- Bites into a plastic water tube, 12 mm outside, and stops it from sliding out of a push-in fitting. The tube must still go in by hand.
- Four work together, one in the head of each finger of an acetal collet that is moulded round them.
- The finger's head reaches from 12.3 mm across at its bore to 16.4 mm outside, and spans about 65 degrees at the bore.
- Water pressure pushes the tube out with 45 N, so about 11 N falls on each.
- The bite should be about 0.3 mm deep: enough to hold, without cutting through the wall.
- Sits outside the O-ring that seals the tube, at up to 50 °C: dry in service, but wetted when a tube is pulled out or the seal leaks. The water carries a corrosion inhibitor.
- 80,000 a year.

A thin edge that stays sharp and doesn't rust when it gets wet points to hard stainless strip: 301 spring steel, 0.38 mm thick. At this number it is blanked in a die, and the edge is then ground.

The tooth is a flat ring segment. Its edge lies on an 11.4 mm circle, 0.3 mm inside the tube's face. One side is bevelled at 35 degrees. The bevel faces the arriving tube, which rides over it; the flat side stands square to the tube, so the sharp edge digs in when the tube is pulled back.

The root lies on a 15 mm circle. That buries 1.35 mm of tooth in the acetal and leaves 0.7 mm of plastic behind it. The buried face is about 6.8 mm², so 11 N presses the acetal with only 1.6 MPa.

An arc of 45 degrees leaves about 1 mm of plastic at each end, inside the finger's 65 degrees.

CAD program (CadQuery, mm):

```python
"""Collet tooth. The tube slides in over the bevel; the edge cuts in when it is pulled back."""

from math import radians, tan
import cadquery as cq

TOOTH_D, TOOTH_ROOT_D, TOOTH_T, TOOTH_ARC, TOOTH_BEVEL = 11.4, 15, 0.38, 45, 35  # a stainless tooth in each finger

edge, root = TOOTH_D / 2, TOOTH_ROOT_D / 2
tooth = (
    cq.Workplane("XZ")
    .polyline([(edge, 0), (root, 0), (root, TOOTH_T), (edge + TOOTH_T / tan(radians(TOOTH_BEVEL)), TOOTH_T)])
    .close()
    .revolve(TOOTH_ARC, (0, 0, 0), (0, 1, 0))
    .rotate((0, 0, 0), (0, 0, 1), -TOOTH_ARC / 2)
)

result = tooth
```
